A small motor turns a robot's scanning head through a round elastic cord, 2 mm thick. Please design the wheel on the motor's shaft.

Heights count from the motor's mounting face. The shaft is 2 mm across, knurled, and ends at 7.4. The cord runs at 5.4 to a drum 54 mm across, whose axis is 46 mm away. The head should turn at 300 rpm with the motor near 1,500 rpm; the motor gives 0.6 mN m.

Two screw heads, 4 mm across, stand 8.5 mm either side of the shaft on a 2 mm plate, and reach up to 3.6. Above, a roof lies at 8.1, and the space under it is 8 mm in radius round the shaft.

It runs indoors, in some dust, about an hour a day for three years. We build 300,000 a year.

Speed fixes the groove. The cord's middle runs on 54 + 2 = 56 mm at the drum, so I need about 11 mm here: a groove 9 mm across at its root. That gives 56 / 11 = 5.1 to 1, or 1,530 rpm.

The pull is small: 0.6 mN m / 5.5 mm = 0.11 N. Moulded acetal is ample, and it is slippery enough for a cord that creeps a little as it stretches.

- The groove is 1 mm wide at the root and opens to 2.8 mm at the rim, so the cord centres itself.
- The flanges are 11.6 mm across. They stand 1.3 mm over the root, more than half the cord, and pass the screw heads with 0.7 mm to spare.
- The length is 4.4 mm, centred on the cord, which leaves 0.5 mm under the roof.
- The bore is 1.94 mm, a press fit on the shaft, so no screw or glue is needed.

Two slides in the mould form the groove.

The model, in OpenSCAD:

```openscad
// Scanner pulley; z = 0 is the cord's middle, 5.4 above the motor's mounting face.

$fn = 96;

PRESS = 0.06;
PULLEY_D = 9;

// A profile (radius, height) turned about z.
rotate_extrude()
    polygon([
        [1 - PRESS / 2, -2.2],
        [5.8, -2.2],
        [5.8, -1.4],
        [PULLEY_D / 2, -0.5],
        [PULLEY_D / 2, 0.5],
        [5.8, 1.4],
        [5.8, 2.2],
        [1 - PRESS / 2, 2.2]
    ]);
```
